The cap covers the nozzle of a fibre cleaner and also guides a loose plug's 2.5 mm ferrule onto the cleaning head. Positions count from the nozzle's tip, forward positive.

- Nozzle: 4.3 mm across at the tip, with a 4.4 mm ring at -12 to -12.4 and a 4 mm throat at -12.65 to -13.5. Snap on with about 3 N, off with about 10 N.
- Cleaning head: 2.4 mm across, stands out to +8.
- Lid: its mouth, 4.6 mm wide, stops against the cap at +1.4. Inside are two pips 4.2 mm apart, 0.7 to 1.1 mm from the mouth, and the bore narrows to 4.35 mm at +15.2. It needs something to snap on.
- Two strap eyes, 5.8 mm bore and 1.2 mm wide, sit at -12.35 and about 0. They must stay on.

A user may push a plug against the cap with 100 N. 200,000 a year.

Snapping over a rigid ring by hand calls for a soft material, so the cap is moulded in plasticised PA12. Two pips in its 4.6 mm mouth stand 4.2 mm apart. They pass the 4.4 mm ring by bending the mouth oval, then lie unstrained in the throat. At 0.2 mm high they also strip off the mould's core without a slide.

The rear part is 7 mm across, with a groove at each end for a strap's eye behind a low, sloped lip. In front a spigot runs to +13.2, with its own ring and throat for the lid. Its 2.55 mm bore keeps a ferrule in line with the head, whose end lies 5.2 mm inside.

The soft material costs strength. The spigot's throat has 7.2 mm², so 100 N means 14 MPa, more than LDPE bears: in that the spigot would carry about 50 N, half the load asked for. A harder plastic would carry it, but the pips would not strip or snap so easily. Plasticised PA12 lies between. It yields at about 25 MPa, which also covers the spigot's chamfered end, where the plug pushes: 100 N on its 5.6 mm² means 18 MPa. It is about 1.6 times as stiff as LDPE, so the pips overlap the ring by 0.2 mm, where LDPE would take 0.3 mm. As 1.6 × 0.2 / 0.3 is about 1.1, the snap stays near 3 N on and 10 N off.

The model, in CadQuery:

```python
"""Guide cap. Origin at the spigot's end, where a loose plug's ferrule enters; Y runs to the rear.

The y values below count from the nose of the cleaner's body, 72.3 mm behind the nozzle's tip.
"""

from math import radians, tan
import cadquery as cq

core_draft = 0.5
play = 0.1
clear = 0.3  # between pieces that only pass each other
nozzle_tip = -72.3
ring_d = 4.4
seat_d, throat_d = 4.3, 4  # before and behind the ring that holds cap or lid
cap_d, cap_rear, cap_front = 7, -58.5, -73.7
spigot_end, cap_waist = -85.5, -78
ferrule_bore = 2.55  # takes a plug's 2.5 mm ferrule (IEC 61754)
mouth_d = 4.6
cap_grip = 4.2  # across the pips: 0.2 mm less than the ring, to suit plasticised PA12
pip_arc = 40
groove_d = 5.7
lip_h = 0.3
lip_w = 0.8
eye_w = 1.2
lip_d = groove_d + 2 * lip_h
groove_w = eye_w + play
tether_eye_y = cap_rear - lip_w - groove_w / 2
cap_eye_y = cap_front + lip_w + groove_w / 2


def turned(profile, origin=0, arc=360):
    """A body of revolution about Y, from (diameter, y) corners; y = origin becomes 0."""
    points = [(d / 2, y - origin) for d, y in profile]
    return cq.Workplane("XY").polyline(points).close().revolve(arc, (0, 0, 0), (0, 1, 0))


def widened(d, length, angle=core_draft):
    return d + 2 * length * tan(radians(angle))


def seat(tip, mouth):
    """The corners of a seat for the cap or the lid, with a ring and a throat behind it."""
    return [(seat_d - 0.4, tip), (seat_d, tip + 0.4), (seat_d, mouth - 3), (ring_d, mouth - 1.8), (ring_d, mouth - 1.4), (throat_d, mouth - 1.15), (throat_d, mouth - 0.3), (ring_d, mouth)]


def socket(mouth, floor):
    """The corners of the bore that takes a seat."""
    return [(mouth_d, mouth), (mouth_d, mouth - 1.8), (seat_d + play / 2, floor)]


def pips(mouth, grip, origin):
    """Two pips that pass a seat's ring by bending the mouth oval, and lie unstrained in its throat."""
    outline = [(mouth_d, mouth), (grip, mouth - 0.7), (grip, mouth - 1.1), (mouth_d, mouth - 1.4), (mouth_d + clear, mouth - 0.7)]
    right, left = [turned([(side * d, y) for d, y in outline], origin, arc=pip_arc) for side in (1, -1)]
    return right.union(left)


def groove(y, d, front_d, rear_d):
    """The corners of a groove for a strap's eye."""
    return [(front_d, y - groove_w / 2), (d, y - groove_w / 2), (d, y + groove_w / 2), (rear_d, y + groove_w / 2)]


cap = turned([(ferrule_bore + 0.3, spigot_end), *seat(spigot_end, cap_front), (groove_d, cap_front), *groove(cap_eye_y, groove_d, lip_d, cap_d),
              *groove(tether_eye_y, groove_d, cap_d, lip_d), (groove_d + 2 * play, cap_rear), *socket(cap_rear, nozzle_tip),
              (widened(ferrule_bore, nozzle_tip - cap_waist), nozzle_tip), (ferrule_bore, cap_waist), (ferrule_bore, spigot_end + 0.3)], spigot_end)
cap = cap.union(pips(cap_rear, cap_grip, spigot_end))

result = cap
```
